Small scrap must not drop onto the wheel that holds a conveyor belt down at its lower hinge. Design the cover above that wheel.

- Datum: x from the hinge axis toward the tail, z up, u inward from the side rail's outer face.
- Wheel: 60 mm across, axis at x 18.6, z 72, between u 10 and 29. It is set by -3 to +12 mm in x, and the cover goes with it.
- Carrier: a steel guard plate that moves with the wheel. Its outer face is at u 32, and its top edge at z 109 from x 45 to 65.
- The rail begins at x 63, with its top at z 107. The cover slides over it.
- A hinge plate stands at u 0. A fixed plate stands at u 30, but never beyond x 40.
- At the steepest slope the wheel is shifted by 11.2 mm, and a fixed lip's lower corner stands at x 33.2, z 112.4. The cover must pass under it.
- At the flattest slope, 25 degrees, the wheel is shifted by -2.7 mm, and the lip ends at x -5.5, with its top edge at z 120.6.
- Dry, dusty halls; 300 a year.

Everything round this cover is close and some of it moves, so its clearances set its shape. It is a strip of 1.5 mm DC01, laser-cut, folded, welded to the guard plate and painted.

The strip spans u 0.5 to 29.5, which leaves 0.5 mm to the plate on either side. Only a tab 20 mm long reaches on to u 32, where it is welded to the guard plate. It sits at x 45 to 65, beyond the reach of the fixed plate.

The rear part is flat, with its underside at z 107.2, so it slides 0.2 mm above the rail as the wheel is set. Toward the incline the strip rises to about z 112 and then turns down in a short edge. At 45 degrees the rising part passes about 1 mm under the lip. The wheel keeps at least 5 mm of air all round.

The cover alone doesn't keep scrap off the wheel at flat slopes. At 25 degrees its front end stands at x 7.9 and the lip ends at x -5.5, so a slot 13 mm wide lies open above the wheel. A longer sheet can't close it, as the wall that carries the lip comes too near at 45 degrees. So the lip's designer is asked for a strip of 2 mm rubber, 29 mm wide like the cover, glued on top of the lip and reaching 30 mm past its end. At 25 degrees it rests on the cover's crest, 23 mm from the lip's end; its straight line would run 1.5 mm lower. At 45 degrees it bends and lies on the cover's flat part. Scrap then slides toward the tail, away from the gap.

At the rear the steel strip, but not its tab, runs on to x 68. If it ended with the tab at x 65, it would stop 0.7 mm short of the rail at 25 degrees; now it laps the rail by 2.3 mm there.

The part in FreeCAD (millimetres):

```python
"""Wheel hood near. Its tab is welded to the guard plate. It slips under the fixed lip as the hinge bends."""

import math

import FreeCAD as App
import Part
from FreeCAD import Vector

RAIL_W = 25
RAIL_UP = 107
CHEEK_T = 1.5
INCLINE_JOGGLE, INFEED_JOGGLE = 5, 7  # the fixed plate and the guard plate step in over the wheel, one over the other
STUB_END = RAIL_W + INFEED_JOGGLE
HOOD_TAB, HOOD_EDGES = (45, 65), (0.5, RAIL_W + INCLINE_JOGGLE - 0.5)
HOOD_BACK = 68  # past the tab, so that the strip laps the rail at the flattest slope too


def block(x0, x1, y0, y1, z0, z1):
    return Part.makeBox(x1 - x0, y1 - y0, z1 - z0, Vector(x0, y0, z0))


def across(direction):
    """Unit vector square to a direction in x and z."""
    return Vector(-direction.z, 0, direction.x).normalize()


def folded(t, *points):
    """Section of a sheet with bends of inside radius t, through the corners of its middle line."""
    radius = 1.5 * t
    corners = [Vector(x, 0, z) for x, z in points]
    runs = [(b - a).normalize() for a, b in zip(corners, corners[1:])]

    def skin(d):
        """Edges of one face of the sheet, at d from the middle line."""
        edges = []
        start = corners[0] + across(runs[0]) * d
        for corner, u, v in zip(corners[1:-1], runs, runs[1:]):
            half = u.getAngle(v) / 2
            reach = radius * math.tan(half)
            inward = (v - u).normalize()
            a = corner - u * reach + across(u) * d
            mid = corner + inward * (radius / math.cos(half) - radius) + across(u + v) * d
            b = corner + v * reach + across(v) * d
            edges += [Part.LineSegment(start, a).toShape(), Part.Arc(a, mid, b).toShape()]
            start = b
        end = corners[-1] + across(runs[-1]) * d
        edges.append(Part.LineSegment(start, end).toShape())
        return edges

    first, last = [
        Part.makeLine(p - across(u) * (t / 2), p + across(u) * (t / 2))
        for p, u in ((corners[0], runs[0]), (corners[-1], runs[-1]))
    ]
    return Part.Face(Part.Wire(skin(t / 2) + [last] + skin(-t / 2)[::-1] + [first]))


HOOD_Z = RAIL_UP + CHEEK_T / 2 + 0.2
HOOD_LINE = [(HOOD_BACK, HOOD_Z), (30, HOOD_Z), (17, 112), (11, 107.5)]

section = folded(CHEEK_T, *HOOD_LINE).translated(Vector(0, HOOD_EDGES[0], 0))
hood = section.extrude(Vector(0, HOOD_EDGES[1] - HOOD_EDGES[0], 0))
tab = block(*HOOD_TAB, HOOD_EDGES[1], STUB_END, HOOD_Z - CHEEK_T / 2, HOOD_Z + CHEEK_T / 2)

result = hood.fuse(tab)
Part.show(result)
```
